Front half of the case for a drone's tilting camera. Datum: centre of the tilt axis, x along it, y rearward, z up; mm.

The case turns between cheeks at x ±14.4, and inside stops cut to a radius of 11.8 about the axis; only the lens tube may reach farther. A bearing, 7 across, lies from x −13.1 to −11.1; its fixed pin is at most 4.6 thick. At the other end the tilt motor's 3 mm shaft, with a flat 1 mm behind its axis, enters as far as x 11 and is glued in. The back half meets this one at y 0, with 1.4 screws from behind at (8.4, z 7) and (−8.4, z −7); they also hold the camera's board, 20.2 × 17.4.

The lens stands at x −3. Its holder is 9.5 square to y −4, and its head, 8.4 across, ends at y −13.2. A ring with a 10.9 spigot, 1.1 long, goes on the front at y −13.4.

The motor gives 2.5 mN m at most, so low mass matters more than strength. 50,000 a year.

Loads are negligible, so thin ABS will do, injection moulded and drawn along the lens. The case is half a barrel of 11.5 mm radius and 28 mm length with 1.1 mm walls, which leaves 0.4 mm to each cheek.

The joint runs through the tilt axis. Each half therefore has half of the bearing's seat and half of the shaft's hole, and closing the case traps the bearing without pressing it in. The shaft goes in afterwards. Pads behind the end walls give these seats their length and run on to the front wall. Solid, they would be 3.8 and 3.6 mm thick beside walls of 1.1, and would sink and cool slowly. They are therefore cored from the joint to y −10 through the floors of the seats: 1.2 along x by 6.4 high at x −12.1, and 1.4 by 2.4 at x 12.2. That leaves about 1.7 mm at most. The bearing still rests on 0.4 mm at each edge, and the shaft beside its core and at both ends of it. The shaft's hole has a 45° mouth to guide it in.

A tube 17 mm across carries the lens ring at y −13.4. Its front wall has an 11 mm hole for the spigot, which also clears the lens's head. Two 3.2 mm bosses reach back to the joint and take the screws in 5 mm deep core holes, so the same screws clamp the camera's board.

The tube's bore cuts up to 0.3 mm into the bearing's pad and the lower boss. It therefore begins at the joint, y 0: if it began at y −5, what stands behind these cuts would lock the core, and the case could not leave its mould. The boss keeps 0.7 mm beside its core hole, and the pad 0.6 mm beside the bearing.

CAD program (CadQuery, mm):

```python
"""Camera front."""

from math import radians, tan
import cadquery as cq

WALL, DRAFT, LOW_DRAFT, GAP = 1.1, 1, 0.7, 0.1
PILOT, BOSS = 1.1, 3.2                                   # for thread-forming screws of 1.4
CAMERA_R = 11.5
CAMERA_HALF = 14
LENS_X = -3
LENS_D = 17.2
LENS_Y = -13.4
CASE_SCREWS = [(8.4, 7), (-8.4, -7)]                     # x, z
OUTPUT_D = 3
IDLER_BEARING = (7, 2)
IDLER_X = -13.1
PAD_CORES = [(-12.1, 1.2, 6.4), (12.2, 1.4, 2.4)]        # x, width, height


def lean(height, draft=DRAFT):
    return height * tan(radians(draft))


def prism(x0, x1, height, y0, y1, inset=0, draft=DRAFT):
    """A rectangle, moved inward by inset, extruded from y0 to y1; draft narrows it on the way."""
    end = inset + lean(abs(y1 - y0), draft)
    return (
        cq.Workplane("XZ", origin=((x0 + x1) / 2, y0, 0))
        .rect(x1 - x0 - 2 * inset, height - 2 * inset)
        .workplane(offset=y0 - y1)
        .rect(x1 - x0 - 2 * end, height - 2 * end)
        .loft(ruled=True)
    )


def peg(x, z, y0, y1, d, draft):
    """A boss or hole from its root y0 to its end y1, where it is d across."""
    h = abs(y1 - y0)
    way = cq.Vector(0, 1 if y1 > y0 else -1, 0)
    return cq.Workplane(obj=cq.Solid.makeCone(d / 2 + lean(h, draft), d / 2, h, cq.Vector(x, y0, z), way))


def barrel(wall):
    """The half of the camera's barrel ahead of the tilt axis."""
    sides = prism(-CAMERA_HALF, CAMERA_HALF, 40, 1 if wall else 0, -15, wall)
    return cq.Workplane("YZ").circle(CAMERA_R - wall).extrude(20, both=True).intersect(sides)


# The shell, with solid hubs around the seats
idler_hub = prism(-16, IDLER_X + IDLER_BEARING[1] + 0.9, IDLER_BEARING[0] + 2 * WALL, 1, -15, lean(1), -DRAFT)
output_hub = prism(10.4, 16, OUTPUT_D + 2 * WALL, 1, -15, lean(1), -DRAFT)
case = barrel(0).cut(barrel(WALL).cut(idler_hub).cut(output_hub))

# The seat of the idler bearing and the hole for the tilt motor's shaft
funnel = cq.Solid.makeCone(OUTPUT_D / 2, OUTPUT_D / 2 + 0.8, 0.8, cq.Vector(CAMERA_HALF - 0.3, 0, 0), cq.Vector(1, 0, 0))
case = (
    case
    .cut(cq.Workplane("YZ", origin=(IDLER_X, 0, 0)).circle(IDLER_BEARING[0] / 2).extrude(IDLER_BEARING[1]))
    .cut(cq.Workplane("YZ", origin=(-15, 0, 0)).circle((IDLER_BEARING[0] - 1.2) / 2).extrude(6))
    .cut(cq.Workplane("YZ", origin=(9, 0, 0)).circle((OUTPUT_D + GAP) / 2).extrude(6))
    .cut(cq.Workplane(obj=funnel))
)

# The lens pad and the screw bosses
case = case.union(peg(LENS_X, 0, -3, LENS_Y, LENS_D - 0.2, DRAFT).cut(barrel(WALL / 2)))
for x, z in CASE_SCREWS:
    case = case.union(peg(x, z, -11, 0, BOSS, LOW_DRAFT).intersect(barrel(WALL / 2)))

# The bore opens from the joint, so that pad and boss leave the mould's core free
case = case.cut(peg(LENS_X, 0, 0, LENS_Y + WALL, LENS_D - 2.6, DRAFT))
case = case.cut(cq.Workplane("XZ", origin=(LENS_X, -5, 0)).circle(11 / 2).extrude(15))

# Through the floors of the seats, so that the pads don't sink
for x, w, h in PAD_CORES:
    case = case.cut(prism(x - w / 2, x + w / 2, h, 0, -10, 0, LOW_DRAFT))

# The cored holes for the thread-forming screws; they have their size at half their depth
for x, z in CASE_SCREWS:
    case = case.cut(peg(x, z, 0, -5, PILOT - lean(5, LOW_DRAFT), LOW_DRAFT))

result = case
```
